An electronics box of about 1.6 kg hangs on the back of a wearer's waist belt, and this part clamps the belt to it from the wearer's side; five are needed a year. The webbing is 30 mm wide and 1.5 mm thick, and the box behind it has four M4 threads on a 40 x 16 mm rectangle, the 40 along the belt, centred on the belt's width. A foam pad will be glued over the part, so nothing may stand up toward the wearer's back, and a jolt while walking can load the joint with about 50 N.

The job is to spread four screws over soft webbing and stay flat toward the back. A flat plate does both. I cut it by laser from 4 mm 6061-T6 sheet, then drill and countersink it, so it needs no tooling.

The plate is 56 x 34 mm. That covers the 30 mm webbing with 2 mm to spare at each edge, so the whole width is clamped. Along the belt it runs 8 mm past the screw centres, which leaves 3.5 mm of metal outside each countersink.

The countersinks for M4 heads are 2.2 mm deep. In 4 mm of plate that leaves 1.8 mm of straight hole below the head, so the heads sit flush without a knife edge against the webbing. The holes are 4.5 mm, to find all four threads through cloth. The corners have a 4 mm radius, so they don't dig into belt or pad. A 50 N jolt shared by four M4 screws is no load to speak of.

The model, in OpenSCAD:

```openscad
// Belt plate.

$fn = 96;
eps = 0.01;

CLEAR = 4.5;
SUNK = 2.24;  // ISO 10642 head, in diameters
BELT_PLATE = [56, 34, 4];
BELT_SCREWS = [40, 16];
CORNER = 4;

function grid(a, b) = [for (i = [-1, 1], j = [-1, 1]) [i * a / 2, j * b / 2]];

module rounded_rectangle(x, y, r) {
    offset(r = r)
        square([x - 2 * r, y - 2 * r], center = true);
}

// 90 degree countersink with its face at z = 0, drilled down through depth
module countersunk_hole(r, sink_r, depth) {
    rotate_extrude()
        polygon([
            [0, -depth - eps],
            [r, -depth - eps],
            [r, r - sink_r],
            [sink_r + eps, eps],
            [0, eps]
        ]);
}

difference() {
    linear_extrude(height = BELT_PLATE[2])
        rounded_rectangle(BELT_PLATE[0], BELT_PLATE[1], CORNER);
    for (p = grid(BELT_SCREWS[0], BELT_SCREWS[1]))
        translate([p[0], p[1], BELT_PLATE[2]])
            countersunk_hole(CLEAR / 2, SUNK * 2, BELT_PLATE[2]);
}
```
